Two uprights, each 40 mm wide, stand with their centres 218 mm apart. I need the bar that ties their backs together near each end of the wall. On two of the four bars it also sets the distance between gear pinions on the moulded corners beyond the uprights' ends; tooth forces try to spread these with about 11 N.

Measure heights from the uprights' ends. Screws of up to 4 mm pass through the bar into each upright at 9 and 19.5 mm. Each moulded corner has a 2.9 mm dowel, 1.5 mm long, at 1.5 mm beyond the end, on the upright's centre line. Lock levers swing just outside the uprights, so the bar may be no longer than 260 mm. It works at up to 80 °C. All four bars are to be the same, 40,000 a year.

An 11 N spread is almost nothing: over some 57 mm² of section it gives 0.2 MPa. The bar needs accurate holes and enough stiffness to stay straight in handling, so I extrude a thin channel in 6063-T6, saw it to 258 mm and drill it in a jig.

The web is 32 mm high and 1.5 mm thick, level with the dowels' length. It starts 5.5 mm beyond the uprights' ends, which brings the dowels within its height. Legs of 6 and 3 mm stand along its edges, away from the uprights, and stiffen it without touching the flat seat.

At each end there is a 3 mm hole for the 2.9 mm dowel and two 4.5 mm holes for the screws. The close dowel holes fix the pinion distance; the screw holes have room, so they do not fight them.

CAD program (CadQuery, mm):

```python
"""Cross member, lying along Z with its middle at 0.

X counts from the uprights' backs, away from them. Y counts from the web's edge
that lies 5.5 mm beyond the uprights' ends, so those ends are at Y = 5.5.
"""

import cadquery as cq

LINE_Y = 109  # from the bar's middle to each upright's centre line
M4_CLEAR = 4.5
UPRIGHT_W = 40
CROSS_Z, CROSS_H, CROSS_T, CROSS_LEGS = -5.5, 32, 1.5, (6, 3)
CROSS_L = 2 * LINE_Y + UPRIGHT_W
SCREW_ZS = (9, 19.5)
DOWEL_Z = -1.5
DOWEL_HOLE = 3
SIDES = (1, -1)
CROSS_HOLES = [(DOWEL_Z, DOWEL_HOLE), *((z, M4_CLEAR) for z in SCREW_ZS)]

member = (
    cq.Workplane("XY", origin=(0, 0, -CROSS_L / 2))
    .polyline(
        [
            (0, 0),
            (CROSS_LEGS[0], 0),
            (CROSS_LEGS[0], CROSS_T),
            (CROSS_T, CROSS_T),
            (CROSS_T, CROSS_H - CROSS_T),
            (CROSS_LEGS[1], CROSS_H - CROSS_T),
            (CROSS_LEGS[1], CROSS_H),
            (0, CROSS_H),
        ]
    )
    .close()
    .extrude(CROSS_L)
    .edges("|Z")
    .fillet(0.4)
)
for z, d in CROSS_HOLES:
    holes = (
        cq.Workplane("YZ")
        .pushPoints([(z - CROSS_Z, s * LINE_Y) for s in SIDES])
        .circle(d / 2)
        .extrude(CROSS_T, both=True)
    )
    member = member.cut(holes)

result = member
```
